A drawtube with an M60 x 2 male thread works a lathe chuck's plunger with 23.2 kN, pulling and pushing. Design the nut that joins them. The chuck hangs still on a hoist while the nut is screwed onto the tube.

Positions along the axis, from the plunger's back face, front positive:

- Plunger: bore 66.2 mm, open to +10.5 mm; beyond it the bore is 56.4 mm.
- Retaining ring: recess 73.4 mm in diameter to -4.2 mm, then a 66.4 mm bore, its edge chamfered 0.5 mm, to -14 mm.
- Spindle nose: comes within 17 mm behind the plunger's back at the end of the stroke.
- A sprung 3 mm ball presses radially inward at -8 mm, to hold the setting.
- A tubular wrench reaches in from the front through the 56.4 mm bore.
- 45 mm bar passes through.
- 600 a year.

The nut has to turn freely yet carry the full pull, so a flange, 73 across and 4 thick, is trapped between plunger and ring. It bears on the ring between diameters of 67.4 and 72: 23,200 / 504 = 46 MPa.

The barrel is 66 outside, which leaves a 3 wall over the thread, and 23,200 / 583 = 40 MPa at the notches. Tempered 42CrMo4 tube, turned and blackened, is ample.

The tail ends at -16, which leaves 0.8 to the spindle nose after the flange's 0.2 of end play. The thread takes 17 of the length and ends in a relief for the tool. In front of it the bore narrows to 52.

Two crossed slots in the nose, 8 wide and 6 deep, take the wrench. Twelve shallow notches along the tail let the ball hold the nut every 30°, which is 0.17 of travel on the drawtube.

The part in build123d (millimetres):

```python
"""Draw nut."""

from build123d import *

EDGE = 0.5  # small chamfers
THROUGH_D = 52
DRAW_M = 60
DRAW_L = 17
DRAW_RELIEF_D, DRAW_RELIEF_W = 60.5, 4
NUT_D, NUT_NOSE, NUT_TAIL = 66, 10, 16
NUT_FLANGE_D, NUT_FLANGE_T = 73, 4
WRENCH_W, WRENCH_DEPTH = 8, 6  # slots for the tubular wrench
NOTCHES, NOTCH_D, NOTCH_DEPTH, NOTCH_L = 12, 4, 0.5, 11
NOTCH_R = NUT_D / 2 - NOTCH_DEPTH + NOTCH_D / 2
DOWN = (Align.CENTER, Align.CENTER, Align.MAX)
UP = (Align.CENTER, Align.CENTER, Align.MIN)


def turned(*outline):
    """Revolves a half section of (radius, z) points about z."""
    with BuildPart() as blank:
        with BuildSketch(Plane.XZ):
            Polygon(*outline, align=None)
        revolve(axis=Axis.Z)
    return blank.part


r, flange, bore, thread, relief = NUT_D / 2, NUT_FLANGE_D / 2, THROUGH_D / 2, DRAW_M / 2, DRAW_RELIEF_D / 2
back, e = -NUT_TAIL, EDGE
thread_end = back + DRAW_L
with BuildPart() as nut:
    add(turned((thread, back + e), (thread + e, back), (r - e, back), (r, back + e), (r, -NUT_FLANGE_T),
               (flange - e, -NUT_FLANGE_T), (flange, e - NUT_FLANGE_T), (flange, 0), (r, 0), (r, NUT_NOSE - e),
               (r - e, NUT_NOSE), (bore, NUT_NOSE), (bore, thread_end + DRAW_RELIEF_W),
               (relief, thread_end + DRAW_RELIEF_W), (relief, thread_end), (thread, thread_end)))
    with Locations((0, 0, NUT_NOSE)):
        Box(NUT_FLANGE_D, WRENCH_W, WRENCH_DEPTH, align=DOWN, mode=Mode.SUBTRACT)
        Box(WRENCH_W, NUT_FLANGE_D, WRENCH_DEPTH, align=DOWN, mode=Mode.SUBTRACT)
    with Locations((0, 0, back)), PolarLocations(NOTCH_R, NOTCHES):
        Cylinder(NOTCH_D / 2, NOTCH_L, align=UP, mode=Mode.SUBTRACT)

result = nut.part
```
